Design the link between an air cylinder's stem and the crank of a vacuum valve's linkage.

From the stem's pin as datum, the crank's pin is 159.1 mm away. Both pins are 12 mm. The joints run on bronze bushes, 14 mm outside and 12 mm long, with a 0.91 mm bronze washer on each side. The stem's fork and the crank arms both leave a 14.3 mm slot, and the fork's slot ends 17 mm beyond the pin.

The cylinder pushes with 11 kN and pulls with 10 kN. As the stem rises, the link passes up through a 66 mm round bore on the stem's axis. It leans, so its centre line there is up to 11 mm off that axis. It works in high vacuum and is baked at 150 °C. Quantity is 50 a year.

One straight bar with an eye at each end does this job. It is 304 plate, laser cut with round ends, then ground to 12.3 mm. That covers the 12 mm bushes and leaves 1 mm on each side in the 14.3 mm slots for the washers. The eyes are reamed to 14 mm for the pressed bushes.

The bar is 30 mm wide. In the 66 mm bore about 21 mm is free on the tight side of its centre line, and the half width of 15 mm fits. The 15 mm end radius also clears the bottom of the fork's slot by 2 mm.

The weakest section is across an eye: (30 − 14) × 12.3 = 197 mm², so a 10 kN pull gives 51 MPa. Pushing, the full section sees 30 MPa, and at this length buckling is far off.

The model, in CadQuery:

```python
"""Stem link."""

from math import acos, atan2, cos, degrees, hypot, radians, sin, sqrt
import cadquery as cq

FLANGE_D = 610
SEAT_H = 1.5
PORT_Z = FLANGE_D / 2
JOINT_Z = 1091
GAP = 112
INNER_Y = GAP / 2
SEAT_Y = INNER_Y - SEAT_H
TOP_T = 22
STEM_X = -155
BONNET_Z = JOINT_Z + TOP_T
PIN = 12
BUSH_WALL = 1
LINK_T = 12.3
LINK_GAP = 1
EYE = PIN + 2 * BUSH_WALL
GATE_T = 24
SEAT_GAP = 0.1
GATE_PIN_Z = 9
GATE_Y = -SEAT_Y + SEAT_GAP + GATE_T
TOGGLE_L = 59.2
FRAME_T = 25
AXLE_Y = LINK_T / 2 + LINK_GAP + FRAME_T / 2
GATE_PIN_Y = GATE_Y - GATE_PIN_Z
TOGGLE_ANGLE = degrees(acos((AXLE_Y - GATE_PIN_Y) / TOGGLE_L))
FRAME_Z = PORT_Z + TOGGLE_L * sin(radians(TOGGLE_ANGLE))
BASE_H = 8
LIP_H = 2
BELLOWS_L = 44
CLEVIS_UP = 66
DISC_H = BASE_H + LIP_H + BELLOWS_L
PIVOT_X, UPPER_L, LOWER_L, PAST_CENTRE = -244, 464, 305, 2
CRANK = 108
CRANK_ANGLE = 13
STEM_LINK_R = 15


def polar(start, length, angle):
    return start[0] + length * cos(radians(angle)), start[1] + length * sin(radians(angle))


def heading(a, b):
    return degrees(atan2(b[1] - a[1], b[0] - a[0]))


REACH = polar((UPPER_L, 0), LOWER_L, PAST_CENTRE)
CENTRE = (0, FRAME_Z)
PIVOT = (PIVOT_X, FRAME_Z + sqrt(hypot(*REACH) ** 2 - PIVOT_X ** 2))
SWING = heading(PIVOT, CENTRE) - heading((0, 0), REACH)
CRANK_PIN = polar(PIVOT, CRANK, SWING + CRANK_ANGLE)
CLEVIS = (STEM_X, BONNET_Z + DISC_H - CLEVIS_UP)
STEM_LINK_L = hypot(CRANK_PIN[0] - CLEVIS[0], CRANK_PIN[1] - CLEVIS[1])
length = STEM_LINK_L
width = 2 * STEM_LINK_R
far_eye = EYE

result = (
    cq.Workplane("XY")
    .center(length / 2, 0)
    .slot2D(length + width, width)
    .extrude(LINK_T / 2, both=True)
    .faces(">Z")
    .workplane(origin=(0, 0, 0))
    .pushPoints([(0, 0)])
    .hole(EYE)
    .pushPoints([(length, 0)])
    .hole(far_eye)
)
```
